Background: a robot's 6.6 kg battery is lowered out of its belly on a flat hatch. Something must hold the pack down on that hatch. Datum: the hatch's upper face, under the middle of the pack.

- Pack: 240 mm wide (x), 200 long (y), 95 high. Across its top runs a groove 61 mm wide and 3 deep, with its end edges chamfered by 2 mm.
- It rests on 3 mm foam pads, which should end up squeezed to 2 mm.
- Hatch: four 4.5 mm holes at x = ±136, y = ±18, reached only from below.
- Pack and strap pass together through an opening 294 mm wide; the hatch, 336 mm wide, closes it from below.
- Moving parts overhead: stay below z = 105.
- Jolts to 3 g, about 200 N. Indoor use.
- 100 a year, removable with a hex key.

A hat-shaped strap does this in one piece: over the pack, down both sides and out to a foot on each. I laser-cut it from 2 mm aluminium 5052, which bends without cracking at an inside radius of 2 mm, and fold it four times. The pack's chamfers make room for the upper bends.

It is 60 mm wide, so it drops into the groove and keeps the pack from sliding lengthwise. Its sides stand 0.5 mm off the pack. Inside it is 94 mm high: 92 to the groove's floor and 2 for the pads, so tightening the screws squeezes the foam by the right amount. The top is at 96 mm.

The feet reach x = ±144.5 and pass the opening with 2.5 mm a side. Nobody can hold a nut there, so each foot has two 5.4 mm holes for M4 clinch nuts. The strap is anodised.

The part in OpenSCAD (millimetres):

```openscad
// Battery strap. A hat section, its crown on z = 0 and its feet up.

$fn = 96;
eps = 0.01;

FLOOR_Z = 40;
BATTERY = [240, 200, 95];
BATTERY_Y = -30;
STRAP_W = 60;
STRAP_T = 2;
STRAP_FOOT = 22;
BATTERY_Z = FLOOR_Z + 2;
STRAP_SCREWS = [for (x = [-136, 136], y = [-18, 18]) [x, BATTERY_Y + y]];

// An outline from its right half.
function both_sides(half) =
    concat(half, [for (i = [len(half) - 1 : -1 : 0]) [-half[i][0], half[i][1]]]);

// Points on an arc, from one angle to another.
function arc(centre, r, from, to, steps = $fn / 4) =
    [for (i = [0 : steps])
        let (a = from + (to - from) * i / steps)
        centre + r * [cos(a), sin(a)]];

CLINCH_HOLE = 5.4; // M4
STRAP_HALF = BATTERY[0] / 2 + 0.5 + STRAP_T;
STRAP_H = BATTERY_Z - FLOOR_Z + BATTERY[2] - 3 + STRAP_T;

module section() {
    t = STRAP_T;
    x = STRAP_HALF;
    h = STRAP_H;
    crown_bend = [x - 2 * t, 2 * t];
    foot_bend = [x + t, h - 2 * t];

    polygon(both_sides(concat(
        arc(crown_bend, 2 * t, -90, 0),
        arc(foot_bend, t, 180, 90),
        [[x + STRAP_FOOT, h - t], [x + STRAP_FOOT, h]],
        arc(foot_bend, 2 * t, 90, 180),
        arc(crown_bend, t, 0, -90)
    )));
}

module strap() {
    difference() {
        rotate([90, 0, 0])
            linear_extrude(height = STRAP_W, center = true)
                section();
        for (s = STRAP_SCREWS)
            translate([s[0], s[1] - BATTERY_Y, STRAP_H - STRAP_T - eps])
                cylinder(d = CLINCH_HOLE, h = STRAP_T + 2 * eps);
    }
}

strap();
```
